Under the elbow of a robot's aluminium arm is a round opening, 88 mm across, through which a fitter reaches the joint's screws and its grease nipple. Please design what closes it.

Datum: the elbow's axis on the arm's flat underside.
- Four M4 threads on a 103 mm circle, at 45° to the arm's length, in a 13 mm deck.
- A 6.5 mm hole for a setting pin lies at radius 73 on the arm's centre line and has to stay open.

The cover carries nothing but itself. It swings with the arm in a dry, slightly dusty hall, and comes off at every grease change. It is seen from below, and the arm is painted silver. Nothing stands close underneath. We build 400 robots a year with one opening each.

With no load to carry, a flat disc is enough. I cut it by laser from 2 mm 5052 sheet and paint it like the arm. No tool is needed, and at about 59 g it adds next to nothing to a moving arm.

The diameter lies between two limits. It has to cover the 88 mm opening and the screws on 103 mm, yet stay inside the pin's hole, whose near edge is at radius 69.7. At 118 mm the disc laps the opening by 15 mm all round and ends almost 11 mm short of that hole. It also leaves 5 mm of sheet outside each screw hole.

The four holes are 4.5 mm, so the disc drops on without fitting. They sit on a square, and it goes on in any of four positions.

The part in FreeCAD (millimetres):

```python
"""Access cover."""

import FreeCAD as App
import Part
from FreeCAD import Vector
from math import cos, radians, sin

CLEAR = {3: 3.4, 4: 4.5, 5: 5.5, 6: 6.6, 8: 9, 10: 11}
THIN_SHEET = 2


def polar(radius, angle):
    return radius * cos(radians(angle)), radius * sin(radians(angle))


def circle_of(diameter, count, start=0):
    return [polar(diameter / 2, start + 360 * k / count) for k in range(count)]


ACCESS_COVER_D, ACCESS_HOLES = 118, circle_of(103, 4, 45)

cover = Part.makeCylinder(ACCESS_COVER_D / 2, THIN_SHEET)
holes = [
    Part.makeCylinder(CLEAR[4] / 2, THIN_SHEET + 2, Vector(x, y, -1))
    for x, y in ACCESS_HOLES
]

result = cover.cut(holes)
Part.show(result)
```
